Each of a drone's two legs plugs into a bracket under the belly. Please design that bracket; 200 a year are needed.

Datum: x outward from the centre plane, y fore and aft, depth down from the belly's underside.

- Leg: a carbon tube, 20 mm within 0.1, with a metal plug in its end. Its top is at x 76.3, 8 mm deep, and it leans outward by 30°. A 4.1 mm hole runs through it along y, 26 mm from the top. The leg must pull out after one screw.
- Belly: four M4 threads at x 26 and 42, y ±7.5, behind a metal pad that reaches from x 21 to 47.
- A housing lies below, 10 mm down out to x 50, then sloping away to x 79 at 47 mm. It has openings for the bolt heads.
- A landing at 1.5 m/s pushes the leg up and bends the joint at the belly with 105 N·m.
- Wet grass and rain.

Only 10 mm of height is free under the belly, so strength has to come from the alloy. I mill the socket from 7075 and have it anodised, because bare 7075 corrodes in the wet, and faster against carbon.

The foot is 30 mm wide and 7 mm thick, which leaves room for low bolt heads. The landing puts 105,000 / (30 × 7²/6) = 430 MPa in it where it leaves the pad. At the outer bolt holes it is up to 80,000 / (21 × 7²/6) = 470 MPa, if the inner bolts hold the foot alone. 7075 typically yields near 500, but only about 460 is guaranteed at this thickness, so there may be no margin and it needs a drop test. 6061 would bend.

The leg goes 34 mm into a bore of 20.15 mm, wide enough for the largest tube, with a chamfer at its mouth. The lower 22 mm are slit, 1.5 mm wide. One M4 screw crosses the slit and the leg's hole: it draws the socket shut and pins the leg. One half of the socket is threaded for it, so there is no loose nut.

The profile and the cross hole are cut in one plane, the slanting bore on an angle plate.

CAD program (build123d, mm):

```python
"""Leg socket. Its origin is the top of the leg (the strut), 76.3 mm from the centre plane and 8 mm below the belly; z points up."""

import math
from build123d import *

THREAD = {2.5: (0.45, 2.05, 2.9), 3: (0.5, 2.5, 3.4), 4: (0.7, 3.3, 4.5), 5: (0.8, 4.2, 5.5)}
M25_CLEAR, M3_CLEAR, M4_CLEAR = (THREAD[d][2] for d in (2.5, 3, 4))
TUBE_PLAY, LEAD_IN = 0.15, 0.5  # carbon tubes come within 0.1 of their size, so slit sockets are bored larger; chamfer at their mouths
BELLY = 338
SLIT = 1.5
TRACK = 518
SKID_Z = 13.5
STRUT_D = 20
SPLAY = 30
STRUT_TOP_Z = 330
STRUT_REACH = (STRUT_TOP_Z - SKID_Z) / math.cos(math.radians(SPLAY))  # from the skid's axis
STRUT_TOP_X = TRACK / 2 - STRUT_REACH * math.sin(math.radians(SPLAY))
LEG_SOCKET_W, LEG_BARREL, LEG_DEPTH, LEG_FOOT_T, LEG_PIN_AT, LEG_SLIT_AT = 30, 25, 34, 7, 26, 12
LEG_BOLTS = [(x, y) for x in (26, 42) for y in (-7.5, 7.5)]


def at(origin, z_dir=(0, 0, 1), x_dir=None):
    """A place whose z axis points along z_dir."""
    return Plane(origin, x_dir or ((0, 1, 0) if abs(z_dir[0]) > 0.5 else (1, 0, 0)), z_dir).location


DOWN = (0, 0, -1)
AFT = (0, 1, 0)


def outline(points, plane=Plane.XY, radius=0):
    """A polygon on a plane, its corners rounded."""
    with BuildSketch(plane) as sketch:
        with BuildLine():
            Polyline(*points, close=True)
        make_face()
        if radius:
            fillet(sketch.vertices(), radius)
    return sketch.sketch


def rod(place, d, length):
    """A cylinder that starts at a place and runs along its z."""
    return Solid.make_cylinder(d / 2, length).moved(place)


def bore(place, d, depth):
    """A hole that goes in from a place, against its z."""
    return rod(place * Pos(0, 0, -depth), d, depth)


def led_in(place, d, depth):
    """The same, with a chamfer at its mouth."""
    return [bore(place, d, depth), Solid.make_cone(d / 2, d / 2 + LEAD_IN, LEAD_IN).moved(place * Pos(0, 0, -LEAD_IN))]


def block(x, y, z):
    """A box between two values on each axis."""
    return Solid.make_box(x[1] - x[0], y[1] - y[0], z[1] - z[0], Plane((x[0], y[0], z[0])))


def leg_socket_profile():
    """In the x-z plane, about the top of the strut."""
    down, out = Vector(math.sin(math.radians(SPLAY)), -math.cos(math.radians(SPLAY))), Vector(math.cos(math.radians(SPLAY)), math.sin(math.radians(SPLAY)))
    top, inner = BELLY - STRUT_TOP_Z, LEG_BOLTS[0][0] - 6 - STRUT_TOP_X
    barrel = [tuple(down * d + out * (o * LEG_BARREL / 2))[:2] for d, o in ((16, -1), (LEG_DEPTH, -1), (LEG_DEPTH, 1), (-2, 1))]
    corners = [(inner, top), (inner, top - LEG_FOOT_T), (LEG_BOLTS[-1][0] + 9 - STRUT_TOP_X, top - LEG_FOOT_T), *barrel]
    with BuildSketch() as shape:
        add(outline(corners))
        fillet([shape.vertices().sort_by_distance(corner)[0] for corner in corners[2:4]], 10)
    return shape.sketch


strut = Rot(0, -SPLAY, 0)
pin = strut * at((0, 0, -LEG_PIN_AT), AFT)
with BuildPart() as socket:
    extrude(Plane.XZ * leg_socket_profile(), LEG_SOCKET_W / 2, both=True)
    add(led_in(strut * at((0, 0, -LEG_DEPTH), DOWN), STRUT_D + TUBE_PLAY, LEG_DEPTH), mode=Mode.SUBTRACT)
    add(block((-30, 30), (-SLIT / 2, SLIT / 2), (-LEG_DEPTH, -LEG_SLIT_AT)).moved(strut), mode=Mode.SUBTRACT)
    add([rod(pin, M4_CLEAR, LEG_SOCKET_W), bore(pin, 4, LEG_SOCKET_W)], mode=Mode.SUBTRACT)
    add([bore(Pos(x - STRUT_TOP_X, y, BELLY - STRUT_TOP_Z), M4_CLEAR, LEG_FOOT_T) for x, y in LEG_BOLTS], mode=Mode.SUBTRACT)

result = socket.part
```
